This part holds the spinning half of a drone's motor in its bearings, at up to 3,000 rpm, with the propeller pulling up with 353 N; the torque goes straight from rotor to propeller and bypasses it. From the motor's seat, two bearings of 17 mm bore lie at 6.5 to 13.5 mm and 25 to 32 mm, a standard 17 × 1 mm circlip belongs directly under the lower one, and a fixed cover lies at 3.2 mm. The rotor's aluminium bell has an 18 mm bore from 32 to 43 mm, and the propeller's hub is centred above it by a 22 mm hole; rain falls on the top, and 1,200 are needed a year.

Thrust should never hang on a press fit alone. So the shaft goes in from above, with a 22 mm head, 3 mm high, on top of the bell: the bell pushes the head up, and the circlip hands the load to the lower bearing. The same head centres the propeller's hub.

I turn it from 420 stainless, which resists rain and can be hardened, then grind the seats. They are 17.01 mm for the bearings, a light press, and 18.06 mm for the bell, a firm one in aluminium. The step between them lets the bearing seat pass the bell's bore freely. The circlip's groove is 1.1 mm wide and 16.2 mm across.

A 10 mm bore from below saves about 20 g and leaves 3.1 mm of wall at the groove. It is blind, with 4 mm of steel above its tip, so no rain runs down to the bearings. The lower end stops 0.8 mm above the cover.

CAD program (CadQuery, mm):

```python
"""Rotor shaft."""

import cadquery as cq

BEARING_BORE = 17
BEARING_WIDE = 7
BEARING_Z = (6.5, 25)
BEARING_PRESS = 0.01
SHAFT_BORE, SHAFT_BORE_TOP, SHAFT_END, SHAFT_SEAT, SHAFT_PRESS, SHAFT_HEAD, SHAFT_HEAD_HIGH = 10, 39, 4, 18, 0.06, 22, 3
CLIP_GROOVE = 16.2
CLIP_WIDE = 1.1
BELL_BOSS_Z = (35, 43)

BEARING_TOP = BEARING_Z[1] + BEARING_WIDE


def rotor_shaft_profile(stock=0):
    """stock: what is left on the seats for grinding. The bore is blind, so that no rain runs down to the bearings."""
    r, seat, head, top = (BEARING_BORE + BEARING_PRESS) / 2 + stock, (SHAFT_SEAT + SHAFT_PRESS) / 2 + stock, SHAFT_HEAD / 2 - 0.02, BELL_BOSS_Z[1] + SHAFT_HEAD_HIGH
    groove = (BEARING_Z[0] - CLIP_WIDE, BEARING_Z[0])
    return [(SHAFT_BORE / 2, SHAFT_END), (r - stock - 0.3, SHAFT_END), (r, SHAFT_END + 0.3 + stock), (r, groove[0]), (CLIP_GROOVE / 2, groove[0]), (CLIP_GROOVE / 2, groove[1]), (r, groove[1]), (r, BEARING_TOP + 0.5),
            (seat, BEARING_TOP + 1.5), (seat, BELL_BOSS_Z[1] - 0.4), (seat + 0.4, BELL_BOSS_Z[1]), (head, BELL_BOSS_Z[1]), (head, top - 0.5), (head - 0.5, top), (0, top), (0, SHAFT_BORE_TOP + 0.3 * SHAFT_BORE), (SHAFT_BORE / 2, SHAFT_BORE_TOP)]


profile = rotor_shaft_profile()

result = cq.Workplane("XZ").polyline(profile).close().revolve(360, (0, 0, 0), (0, 1, 0))
```
